- Each arm of a spraying drone ends in a navigation light. This piece closes the end and lets the light out.
- It meets a sawn aluminium ring, 46 mm outside and 40 mm bore. The ring's end face is the datum. The ring is the end of a clamp: a slit 4 mm wide runs through its underside, and the clamp's lugs, which start 14 mm behind the datum, reach 35 mm below the axis.
- The lamp inside is a cone. It is 12 mm across at 6 mm behind the datum, and 26 mm across where it ends, 10 mm in front of it. Its base is a disc of 39.9 mm, which fills the bore from 6 to 9 mm behind the datum.
- Rinsing water, dust and chemical mist must stay out.
- It is the outermost point of the folded aircraft, so it gets knocked in the van.
- It may stand out 25 mm at most.
- No one opens it in service. Make 4,000 a year.

Being clear and taking knocks points to polycarbonate, and the rounded shape is quickly injection moulded. Since nobody opens it, it is bonded in, and the glue is also the seal. Only at the ring's slit it can't be: there 4 mm of the joint between the spigot and the lamp's base would lie open to the water. So the last 10 mm of the slit, 1 mm more than the lamp's base reaches, are filled with neutral-cure silicone when the cover is bonded in.

A spigot 6 mm long and 39.9 mm across centres it in the ring's bore. A shoulder of 46 mm lies on the end face, flush with the ring outside. The spigot's root is relieved by a small radius, clear of the ring's sawn edge.

The dome is 22 mm long. Its window is about 2.5 mm thick and stands 8 mm clear of the lamp. The dome narrows toward its end, so that a knock glances off and both mould halves draw. The inside corners of the dome and its shoulder are rounded, because polycarbonate cracks from sharp ones.

A flat tab hangs below the shoulder, in front of the clamp's lugs. It is 3 mm thick, like the shoulder. A deeper one would also meet the dome, with more roots to crack from. This one has only two inside corners, where its sides leave the shoulder, and they have a radius of 0.6 mm.

The dome has no ribs. They would stand on the shoulder's front, which is only 1.3 mm wide. A radius of 0.6 mm before a rib's foot would leave it 0.7 mm high, and the radii along its sides would take 0.6 mm of that. With sharp roots it would be a place for cracks to start, and nothing here needs it.

CAD program (build123d, mm):

```python
"""Lamp cover. z = 0 lies on the clamp's end; its tab points to -y."""

import math
from build123d import *

TUBE_D = 40
COVER_WALL = 2.5
COVER_FILLET = COVER_WALL / 2
RIB_FILLET = 0.6  # for all small roots
CLAMP_D = 46


def tan(a):
    return math.tan(math.radians(a))


def rod(a, b, d, d_end=None):
    """A round bar from a to b, tapered if it has a second diameter."""
    a, b = Vector(a), Vector(b)
    at, length = Plane(a, z_dir=b - a), (b - a).length
    return Solid.make_cylinder(d / 2, length, at) if d_end is None else Solid.make_cone(d / 2, d_end / 2, length, at)


def grown(outline, by):
    """An outline with every side moved outward."""
    turn = math.copysign(1, sum(a[0] * b[1] - b[0] * a[1] for a, b in zip(outline, outline[1:] + outline[:1])))
    out = []
    for a, p, b in zip(outline[-1:] + outline[:-1], outline, outline[1:] + outline[:1]):
        m, n = (Vector(v[1] - u[1], u[0] - v[0]).normalized() * turn for u, v in ((a, p), (p, b)))
        move = (m + n) * (by / (1 + m.dot(n)))
        out.append((p[0] + move.X, p[1] + move.Y))
    return out


def prism(outline, start, end, draft=0, at=Plane.XY):
    """An outline carried from start to end; it narrows on the way by the draft angle."""
    rings = [[at.from_local_coords((u, v, w)) for u, v in ring] for ring, w in ((outline, start), (grown(outline, -abs(end - start) * tan(draft)), end))]
    walls = [[rings[0][i - 1], rings[0][i], rings[1][i], rings[1][i - 1]] for i in range(len(outline))]
    return Solid(Shell([Face(Wire.make_polygon(corners)) for corners in rings + walls])).fix()


def oblong(x0, x1, y0, y1):
    return [(x0, y0), (x1, y0), (x1, y1), (x0, y1)]


LAMP_SPIGOT, LAMP_LENGTH, LAMP_TAB = 6, 22, 35

r, spigot = CLAMP_D / 2, TUBE_D / 2 - 0.05
with BuildPart() as cover:
    with BuildSketch(Plane.XZ) as section:
        Polygon((spigot - 2, -LAMP_SPIGOT), (spigot - 0.2, -LAMP_SPIGOT), (spigot, 0), (r, 0), (r - 0.2, 3), (r - 1.5, 3), (r - 2.2, 14), (15, LAMP_LENGTH), (12.5, LAMP_LENGTH), (12, LAMP_LENGTH - 1.5), (0, LAMP_LENGTH - 1),
                (0, LAMP_LENGTH - 3.5), (14, LAMP_LENGTH - 3.7), (spigot - 2.5, 13.5), align=None)
        for spots, radius in ((((14, LAMP_LENGTH - 3.7), (spigot - 2.5, 13.5)), COVER_FILLET), (((r - 1.5, 3), (12, LAMP_LENGTH - 1.5)), RIB_FILLET)):
            fillet([section.vertices().sort_by_distance(spot)[0] for spot in spots], radius)
        with Locations((spigot + RIB_FILLET, 0)):  # the spigot's root is rounded into the shoulder, clear of the clamp's edge
            Circle(RIB_FILLET, mode=Mode.SUBTRACT)
    revolve()
    # The tab is as thick as the shoulder, and rounded where its sides leave it
    add(prism(oblong(-10, 10, -LAMP_TAB, -14), 0, 3, 2) - rod((0, 0, 0), (0, 0, 3), CLAMP_D - 1))
    fillet([cover.edges().sort_by_distance((x, -20.6, 1.5))[0] for x in (10, -10)], RIB_FILLET)

result = cover.part
```
